- One side wall of a lander's electronics box is needed, one a year.
- Datum: the middle of the wall's outer face, at the shelf it stands on. x runs along the wall, y up, z out of the box.
- The shelf is at y = 0 and reaches 26 mm outside the wall. A deck panel lies overhead at y = 963.3.
- Shelf and deck each have M4 threads at x = ±141.9, z = 15.
- The neighbouring panel and wall close the corners at x = ±216.9.
- The equipment is already inside when this wall is screwed on, so the screws must be reached from outside.
- A thermal blanket is taped over the outside and closes any opening. At 6 g it pulls with about 30 N. The equipment hangs on another panel.
- Vacuum. Every gram counts.

The wall carries only a blanket, so lightness decides. I cut it by laser from 0.76 mm aluminium 5052-H32, which bends cold without cracking, and fold a lip at top and foot.

Both lips turn outward, where a driver reaches the four M4 screws. They reach 24 mm out, inside the shelf's 26 mm, and stop 30 mm short of the web's ends to keep the corners free. The web is 429.8 mm wide, which leaves 2 mm at each end.

The blanket closes openings, so four windows take out most of the sheet. A 45 mm frame and two crossed 30 mm braces remain. The diagonals keep the frame square, and the windows have 12 mm corner radii.

A frame this thin buckles under any real push, and its lips bend easily. It is a cover and must not be counted on to hold up the shelf.

CAD program (build123d, mm):

```python
"""Bay inner wall."""

import math
from build123d import *

UP = (0, 0, 1)
UNDER = (Align.CENTER, Align.CENTER, Align.MAX)
CLEAR = {3: 3.4, 4: 4.5, 6: 6.6, 8: 9}  # clearance holes
SKIN = 0.61
CORE = 25
PANEL = CORE + 2 * SKIN
RING_T = 4.76
NOSE_RING_Z = 375
DECK_Z = 1345
LIP = 24
LIP_HOLE = 15
LIP_END = 30
WALL_SCREW_IN = 75
FRAME_W, BRACE_W, WINDOW_R = 45, 30, 12
SHELF_T = 1.9
SHELF_Z = NOSE_RING_Z + RING_T
SHELF_TOP = SHELF_Z + SHELF_T
BAY_X0 = -360
BAY_X1 = 100
BAY_WALL_T = 0.76


def frame(origin, z=UP, x=None):
    """A place: its origin, where its z points and, if it matters, its x."""
    return Plane(origin, x_dir=x or ((0, 1, 0) if abs(Vector(z).normalized().X) > 0.9 else Vector(0, 1, 0).cross(Vector(z)) if abs(Vector(z).normalized().Y) < 0.9 else (1, 0, 0)), z_dir=z).location


def box_of(x0, x1, y0, y1):
    return [(x0, y0), (x1, y0), (x1, y1), (x0, y1)]


def area(loop):
    return sum(a[0] * b[1] - a[1] * b[0] for a, b in zip(loop, loop[1:] + loop[:1])) / 2


def shifted(points, by, closed=False):
    """The line through the points, moved to its left."""
    run = [Vector(p) for p in points]
    left = [Vector(a.Y - b.Y, b.X - a.X).normalized() for a, b in zip(run, run[1:] + run[:closed])]
    pairs = zip(left[-1:] + left, left) if closed else zip(left[:1] + left, left + left[-1:])
    return [tuple(p + (m + n) * (by / (1 + m.dot(n))))[:2] for p, (m, n) in zip(run, pairs)]


def outline(points, r=0):
    """A polygon, with round corners if r is given."""
    with BuildSketch() as sketch:
        Polygon(*(points if area(points) > 0 else points[::-1]), align=None)
        if r:
            fillet(sketch.vertices(), r)
    return sketch.sketch


def strip(points, t, *radii):
    """The section of a bent sheet: one face follows the points, the metal lies to its left; radii are inside, one for all or one a bend."""
    edges, ends = [], []
    for line, outside in ((points, 1), (shifted(points, t), -1)):
        line = [Vector(p) for p in line]
        last = line[0]
        for a, b, c, r in zip(line, line[1:], line[2:], radii * len(line)):
            u, v = (b - a).normalized(), (c - b).normalized()
            back = (r + t * (u.cross(v).Z * outside > 0)) * math.tan(math.radians(u.get_angle(v)) / 2)
            if (b - u * back - last).length > 1e-5:
                edges.append(Edge.make_line(last, b - u * back))
            edges.append(Edge.make_tangent_arc(b - u * back, u, last := b + v * back))
        edges.append(Edge.make_line(last, line[-1]))
        ends.append((line[0], line[-1]))
    return Face(Wire(edges + [Edge.make_line(p, q) for p, q in zip(*ends)]))


def holes(spots, d, depth=200, z=100):
    """Cuts holes from height z downward."""
    bores([Location((*s, z)) for s in spots], d, depth)


def bores(places, d, depth):
    """Cuts a hole against the z of each place."""
    if places:
        with Locations(*places):
            Cylinder(d / 2, depth, align=UNDER, mode=Mode.SUBTRACT)


def windows(x0, x1, y0, y1):
    """Cuts four windows that leave a frame and two crossed braces."""
    box = box_of(x0, x1, y0, y1)
    for a, b in zip(box, box[1:] + box[:1]):
        extrude(outline(shifted([a, b, ((x0 + x1) / 2, (y0 + y1) / 2)], BRACE_W / 2, True), WINDOW_R), 10, both=True, mode=Mode.SUBTRACT)


HERE = Location()


def lip_screws(walls, length, y, out, d):
    return [p * frame((side * (length / 2 - WALL_SCREW_IN), y, out), (0, d, 0)) for p in walls for side in (-1, 1)]


BAY_H = DECK_Z - SHELF_TOP
BAY_SIDE_L = BAY_X1 - PANEL - BAY_X0
length = BAY_SIDE_L
height = BAY_H
t = BAY_WALL_T
top_out = True
cuts = ()
plain_top = 0

x, rim = length / 2 - 2, FRAME_W - BRACE_W / 2
top, lip = (height, LIP) if top_out else (height - t, -LIP)
with BuildPart() as part:
    extrude(Plane.YZ * strip([(0, LIP), (0, -t), (top, -t), (top, lip)], t, t), x, both=True)
    with Locations(*[(side * x, y, 0) for side in (-1, 1) for y in (0, height)]):
        Box(2 * LIP_END, 6 * t, 3 * LIP, mode=Mode.SUBTRACT)  # the lips stop short of the corners
    windows(rim - x, x - rim, rim, height - plain_top - rim)
    bores(lip_screws([HERE], length, t + 1, LIP_HOLE, 1), CLEAR[4], t + 2)
    bores(lip_screws([HERE], length, height - t - 1, math.copysign(LIP_HOLE, lip), -1), CLEAR[4], t + 2)
    for spots, d in cuts:
        holes(spots, d, 4, 2)

result = part.part
```
